Please design the carrier for twelve magnets and nine friction pads in a carriage that slides on a Ø40 vacuum tube. It has 57.5 mm of length between a shield ring, our datum, and the front cap, inside a steel yoke of Ø54.1 bore.

- **Magnets:** blocks of 20 × 12 × 5 mm, in two rings of six centred at 18 and 41 mm. They face magnets inside the tube whose faces lie 16.6 mm off the axis; the gap may be 4.6 mm at most.
- **Pads:** Ø8, with a Ø9.6 collar starting 4.5 mm above the tube. Springs against the yoke load eight of them with 20.5 N each. The ninth sits under a thumb screw at 29.5 mm, 60° round from a dowel. None may fall out when the carriage is off the tube.
- **Guide:** a bush, 43.96 × 40.2 × 4.9 mm, at the datum end.
- **Torque:** up to 6.9 N m, from two Ø2.5 dowels in the cap, opposite each other at 24.5 mm radius, standing 4 mm proud.

It is baked at 230 °C. Quantity: 60 a year.

Twelve magnets must sit close to the tube without a magnetic path between them, so the frame is aluminium: 6061-T6, turned, then milled pole by pole.

Pocket floors lie 21.2 mm off the axis, which gives the 4.6 mm gap. The Ø40.8 bore leaves 0.8 mm of floor and clears the tube by 0.4 mm a side. The bush, in a Ø44 seat, touches first. Pockets have 0.2 mm of play and relieved corners, because blocks are square and cutters round.

Six ribs stand between the poles. Two opposite ribs take the dowels, at 6.9 / (2 × 0.0245) = 141 N each. The other four carry two brake pads each, in opposed pairs, so their side forces cancel. The lock's pad sits between two of them. Each pad hole steps from Ø10 to Ø8.2, with the step 0.5 mm below the collar, so the pad can follow wear but cannot drop out.

Outside it is Ø53.9. In the bake it outgrows the yoke by 53.9 × 210 × 11 × 10⁻⁶ = 0.12 mm, within the 0.2 mm of play. At 57.1 mm long it keeps 0.4 mm of end play.

The model, in CadQuery:

```python
"""Front magnet frame."""

from math import cos, radians, sin, tan
import cadquery as cq

EDGE = 0.3
LOOSE_PLAY = 0.1
END_PLAY = 0.4  # along a stack of several pieces
DRILL_POINT = 118
TUBE_D = 40
CARRIAGE_X = -394
FRONT_CAP_L = 10.5
FRONT_SLEEVE_L = 63
FRONT_CAP_X = CARRIAGE_X - FRONT_CAP_L
FRONT_SLEEVE_X = FRONT_CAP_X - FRONT_SLEEVE_L
POLE_ANGLES = (0, 60, 120, 180, 240, 300)
FRONT_RING_XS = (-446, -423)
MAGNET_L = 20
OUTER_MAGNET_W, OUTER_MAGNET_T, OUTER_MAGNET_R = 12, 5, 21.2
POCKET_PLAY = 0.2
POCKET_EAR_D, POCKET_EAR_INSET = 4, 1.3  # reliefs for the blocks' corners
FRAME_SEAT_D = 54
FRAME_BORE = 40.8
FRAME_D = FRAME_SEAT_D - LOOSE_PLAY
CAP_SPIGOT_L = 2
SHIELD_T = 1.5
BUSH_SEAT_D, BUSH_SEAT_L = 44, 5
FRONT_FRAME_X = FRONT_SLEEVE_X + CAP_SPIGOT_L + SHIELD_T
FRONT_FRAME_L = FRONT_CAP_X - CAP_SPIGOT_L - END_PLAY - FRONT_FRAME_X
RIB_R, DOWEL_ANGLES, DOWEL_SLIP_D, DOWEL_HOLE_DEPTH = 24.5, (90, 270), 2.6, 6
BRAKE_XS, BRAKE_ANGLES = FRONT_RING_XS, (30, 150, 210, 330)
PAD_L = 6
PAD_COLLAR_Z = 4.5
PAD_TRAVEL = 0.5
PAD_GUIDE_D, PAD_ROOM_D, PAD_ROOM_R = 8.2, 10, TUBE_D / 2 + PAD_COLLAR_Z - PAD_TRAVEL
LOCK_X, LOCK_ANGLE = sum(BRAKE_XS) / 2, BRAKE_ANGLES[-1]


def radial(r, z, angles):
    """Places on a circle, their z pointing outward and their x along the axis."""
    return [cq.Location((0, 0, 0), (0, 0, 1), a) * cq.Location((r, 0, z), (0, 1, 0), 90) for a in angles]


def turned(*corners):
    """A turned piece, from the (diameter, z) corners of half its section."""
    return (
        cq.Workplane("XZ")
        .polyline([(d / 2, z) for d, z in corners])
        .close()
        .revolve(360, (0, 0, 0), (0, 1, 0))
    )


def blind_hole(d, depth):
    """The room of a drilled hole with its point, below z = 0."""
    point = d / 2 / tan(radians(DRILL_POINT / 2))
    return turned((0, 0), (d, 0), (d, -depth), (0, -depth - point))


def magnet_pocket(width, thickness):
    """The room of one magnet above its floor at z = 0, with relieved corners."""
    long, wide = MAGNET_L + POCKET_PLAY, width + POCKET_PLAY
    return (
        cq.Workplane("XY")
        .rect(long, wide)
        .extrude(2 * thickness)
        .rarray(long - 2 * POCKET_EAR_INSET, wide - 2 * POCKET_EAR_INSET, 2, 2)
        .circle(POCKET_EAR_D / 2)
        .extrude(2 * thickness)
    )


def brake_pocket():
    """The room of one brake pad, with the seat of its collar at z = 0."""
    room = cq.Workplane("XY").circle(PAD_ROOM_D / 2).extrude(PAD_L)
    guide = cq.Workplane("XY").circle(PAD_GUIDE_D / 2).extrude(-PAD_L)
    return room.union(guide)


pocket, brake = magnet_pocket(OUTER_MAGNET_W, OUTER_MAGNET_T), brake_pocket()
dowel_hole = blind_hole(DOWEL_SLIP_D, DOWEL_HOLE_DEPTH)

frame = (
    turned((BUSH_SEAT_D, 0), (FRAME_D, 0), (FRAME_D, FRONT_FRAME_L), (FRAME_BORE, FRONT_FRAME_L),
           (FRAME_BORE, BUSH_SEAT_L), (BUSH_SEAT_D, BUSH_SEAT_L))
    .faces("<Z").edges().chamfer(EDGE)
    .faces(">Z").edges(cq.selectors.RadiusNthSelector(-1)).chamfer(EDGE)
)
for x in FRONT_RING_XS:
    for place in radial(OUTER_MAGNET_R, x - FRONT_FRAME_X, POLE_ANGLES):
        frame = frame.cut(pocket.val().moved(place))
for x in BRAKE_XS:
    for place in radial(PAD_ROOM_R, x - FRONT_FRAME_X, BRAKE_ANGLES):
        frame = frame.cut(brake.val().moved(place))
for place in radial(PAD_ROOM_R, LOCK_X - FRONT_FRAME_X, [LOCK_ANGLE]):
    frame = frame.cut(brake.val().moved(place))
for a in DOWEL_ANGLES:
    frame = frame.cut(dowel_hole.translate((RIB_R * cos(radians(a)), RIB_R * sin(radians(a)), FRONT_FRAME_L)))

result = frame
```
